Please design the small gear that turns a prosthetic wrist. A coupling drives it, and it drives a 51-tooth gear: module 0.5, 20°, axis 17 mm away, three turns to one.

Depths count down from the housing face above.
- Axle: fixed hardened pin, 3 mm, projecting 7.5 mm. It alone locates the pinion.
- Large gear: teeth from 0.5 to 7.5 mm.
- Coupling ring: 11 mm across, from 8.2 to 10.7 mm, with two crossed slots 2.55 wide and 8.8 long. The pinion drives through one; a hub from below uses the other. That hub is 6.5 mm across, and its two dogs, 2.5 mm wide, reach up to 8.4 mm; they must not touch the pinion either.
- Driving shaft: 3 mm, ends at 8.0 mm and may stand 0.35 mm off the axle's line. It must not touch the pinion.

Torque: 0.46 N m turning, 0.8 N m when the wrist is locked. Greased, indoors. 5 a year.

A ratio of 3 to 51 teeth gives 17 teeth, 7 mm wide to match the large gear. At 0.8 N m the tooth force is 0.8 / 0.00425 = 188 N, and the root sees about 180 MPa. Brass C360 yields near 300 and runs well on a hardened pin. It is turned, the dogs are milled while the rim is still plain, and the teeth are hobbed last.

The bore is 3.03 mm over the full 7 mm of teeth. Below it, a 7 mm hub is bored out to 4.2 mm. The driving shaft ends inside that relief and still clears it by 0.25 mm when it stands 0.35 mm off line.

Two dogs, 2.5 mm wide and 2.3 mm high, engage the ring. Their flanks lie about 2.5 mm from the axis, so the locked torque puts 160 N on each: about 67 MPa with 1.5 mm engaged. The relief makes them start 1.69 mm from the axis. The lower hub's dogs stand off line with their shaft and still clear them by 1.69 - 1.25 - 0.35 = 0.09 mm; they end 0.2 mm below the pinion's flats.

The part in build123d (millimetres):

```python
"""Wrist pinion. z points up from the lower end of the teeth, which lies 7.5 mm below the housing face."""

from math import acos, cos, degrees, pi, radians, sin, tan
from build123d import *

RUN = 0.03
LEAD_IN = 0.3
SPUR_MODULE = 0.5
PINION_TEETH = 17
SPUR_FACE = 7
SPUR_BACKLASH = 0.08
PINION_HUB_D, PINION_HUB_L, PINION_RELIEF_D = 7, 3, 4.2  # the relief clears the driving shaft and the lower hub's dogs
AXLE_D = 3
DOG_W = 2.5
DOG_H = 2.3
COUPLING_D = 11
UP, DOWN = (Align.CENTER, Align.CENTER, Align.MIN), (Align.CENTER, Align.CENTER, Align.MAX)


def polar(r, angle):
    return r * cos(radians(angle)), r * sin(radians(angle))


def rod(at, along, d, length, mode=Mode.ADD):
    with Locations(Plane(at, z_dir=along)):
        Cylinder(d / 2, length, align=UP, mode=mode)


def hole(at, along, d, depth):
    rod(at, along, d, depth, Mode.SUBTRACT)


def sink(at, along, d, depth):
    with Locations(Plane(at, z_dir=along)):
        Cone(d / 2, d / 2 - depth, depth, align=UP, mode=Mode.SUBTRACT)


def seat(at, along, d, depth):
    """A hole with a lead-in."""
    hole(at, along, d, depth)
    sink(at, along, d + 2 * LEAD_IN, 2 * LEAD_IN)


def outline(points, plane=Plane.XY):
    return plane * Face(Wire.make_polygon([(u, v, 0) for u, v in points]))


def gear_face(module, teeth, backlash):
    """Involute teeth, the first of them on +x."""
    pitch = module * teeth / 2
    base, tip, root = pitch * cos(radians(20)), pitch + module, pitch - 1.25 * module
    involute = lambda r: tan(acos(min(base / r, 1))) - acos(min(base / r, 1))
    half = lambda r: degrees(pi / 2 / teeth - backlash / 2 / pitch + involute(pitch) - involute(r))
    edges = []
    for k in range(teeth):
        at = lambda r, way, step=0: (*polar(r, 360 * (k + step) / teeth + way * half(r)), 0)
        middle = (root + tip) / 2 + 0.1 * module
        edges += [Edge.make_three_point_arc(at(root, -1), at(middle, -1), at(tip, -1)), Edge.make_line(at(tip, -1), at(tip, 1)),
                  Edge.make_three_point_arc(at(tip, 1), at(middle, 1), at(root, 1)), Edge.make_line(at(root, 1), at(root, -1, 1))]
    return Face(Wire(edges))


def dogs(plane):
    """Two flats with a lead-in leave two dogs on a hub's end. They run across the plane, whose origin lies on that end and whose y points out of it."""
    half, beyond = DOG_W / 2, COUPLING_D / 2
    flat = [(half - LEAD_IN, 0), (half, -LEAD_IN), (half, -DOG_H), (beyond, -DOG_H), (beyond, 0)]
    for s in (-1, 1):
        extrude(outline([(s * u, v) for u, v in flat], plane), amount=beyond, both=True, mode=Mode.SUBTRACT)


teeth = gear_face(SPUR_MODULE, PINION_TEETH, SPUR_BACKLASH)
with BuildPart() as pinion:
    extrude(teeth, amount=SPUR_FACE, dir=(0, 0, 1))
    Cylinder(PINION_HUB_D / 2, PINION_HUB_L, align=DOWN)
    dogs(Plane((0, 0, -PINION_HUB_L), x_dir=(-1, 0, 0), z_dir=(0, -1, 0)))
    hole((0, 0, 0), (0, 0, -1), PINION_RELIEF_D, PINION_HUB_L)
    seat((0, 0, SPUR_FACE), (0, 0, -1), AXLE_D + RUN, SPUR_FACE)

result = pinion.part
```
